The right half of the station's top needs a panel that carries the gauge and the release valve and lets two controls through. It stands in the rain and gets knocked.

Zero is the middle of the cage's top; x runs right, y to the rear.

- Two 22 mm tubes along x, at y ±150, support it. They have screw pilot holes at x 9.75 and 210.75, and are straight up to x 238. The left panel ends at x -10.5.
- Gauge, 0.6 kg: centre 156 / 80.5, body 100 mm, flange 130 mm, three M4 screws on a 116 mm circle, one at the rear.
- Lever: 10 mm rod at 54 / 79.75. It swings 18.5° to front and rear about a pivot 118 mm below the tubes' tops.
- Pressure stem: 38 / -123, in a rubber grommet for a 23 mm hole.
- Release valve: 153 / -70, M14 neck clamped by a nut, 4 N m at its handle.

The panel must be earthed through the cage. Volume: 1,200 a year.

Laser cutting and a press brake make this panel without a tool of its own, which suits 1,200 a year. It is 1.5 mm DC01, 239.5 mm wide, and leaves 1 mm to its neighbour.

Front and rear edges fold down 26 mm over the tubes, with 0.3 mm of play. These skirts stiffen the sheet and locate it. The inside bend radius is 10 mm, less than the tube's 11 mm, so the panel rests on the tubes and not on its bends.

At panel height the lever's rod moves 40 mm each way (119.5 mm × tan 18.5°). The 102 x 18 mm slot leaves it over 5 mm at the ends and 4 mm at the sides.

The gauge drops into a 101 mm hole. Three 5.4 mm holes round it take clinch nuts, since 1.5 mm is too thin for an M4 thread. The release valve's neck has a 14.5 mm hole.

The four 6 mm screw holes run into the bends, so they are drilled after folding. Their seats stay free of powder coat, to earth the panel.

The model, in CadQuery:

```python
"""Valve panel. x = 0 is the panel's own middle, 110.25 to the right of the cage's."""

import cadquery as cq

CLINCH_HOLE = 5.4  # for a self-clinching M4 nut
TUBE = 22
HOOP_Y = 150
PANEL_T, PANEL_W, PANEL_BEND, SKIRT = 1.5, 239.5, 10, 26
PANEL_HALF = HOOP_Y + TUBE / 2 + 0.3
RIGHT_X = 110.25
PANEL_SCREW_X = 100.5
SLOT_L, SLOT_W = 102, 18
GAUGE_X = 156
GAUGE_Y = 80.5
GAUGE_CASE = 100
GAUGE_PCD = 116
GROMMET_HOLE = 23
PACK_X = 38
PACK_Y = -28
MODULE = 1.5
TEETH = 17
CENTRES = MODULE * TEETH
MESH = CENTRES / 2
REG_Y = -123
STACK_Y = PACK_Y + MESH
LEVER_X = 16
LEVER_Y = 95
RELEASE_X = 153
RELEASE_Y = -70
BONNET_HOLE = 14.5
PANEL_SCREW_HOLE = 6


def top_panel():
    """Its underside is z = 0; both skirts wrap over the top tubes."""
    inside = (
        cq.Workplane("XY", origin=(0, 0, -SKIRT))
        .box(PANEL_W, 2 * PANEL_HALF, SKIRT, centered=(True, True, False))
        .edges("|X and >Z")
        .fillet(PANEL_BEND)
    )
    return (
        cq.Workplane("XY", origin=(0, 0, -SKIRT))
        .box(PANEL_W, 2 * (PANEL_HALF + PANEL_T), SKIRT + PANEL_T, centered=(True, True, False))
        .edges("|X and >Z")
        .fillet(PANEL_BEND + PANEL_T)
        .cut(inside)
    )


def folded_valve_panel():
    openings = cq.Workplane("XY", origin=(-RIGHT_X, 0, 0))
    gauge = (
        openings.center(GAUGE_X, GAUGE_Y)
        .circle(GAUGE_CASE / 2 + 0.5)
        .polarArray(GAUGE_PCD / 2, 90, 360, 3)
        .circle(CLINCH_HOLE / 2)
        .extrude(PANEL_T)
    )
    lever = (
        cq.Workplane("XY", origin=(-RIGHT_X, 0, 0))
        .pushPoints([(PACK_X + LEVER_X, STACK_Y + LEVER_Y)])
        .slot2D(SLOT_L, SLOT_W, 90)
        .extrude(PANEL_T)
    )
    regulator = (
        cq.Workplane("XY", origin=(-RIGHT_X, 0, 0))
        .pushPoints([(PACK_X, REG_Y)])
        .circle(GROMMET_HOLE / 2)
        .extrude(PANEL_T)
    )
    release = (
        cq.Workplane("XY", origin=(-RIGHT_X, 0, 0))
        .pushPoints([(RELEASE_X, RELEASE_Y)])
        .circle(BONNET_HOLE / 2)
        .extrude(PANEL_T)
    )
    return top_panel().cut(gauge).cut(lever).cut(regulator).cut(release)


panel_screws = (
    cq.Workplane("XY", origin=(0, 0, PANEL_T))
    .rarray(2 * PANEL_SCREW_X, 2 * HOOP_Y, 2, 2)
    .circle(PANEL_SCREW_HOLE / 2)
    .extrude(-(PANEL_T + 0.5))
)

result = folded_valve_panel().cut(panel_screws)
```
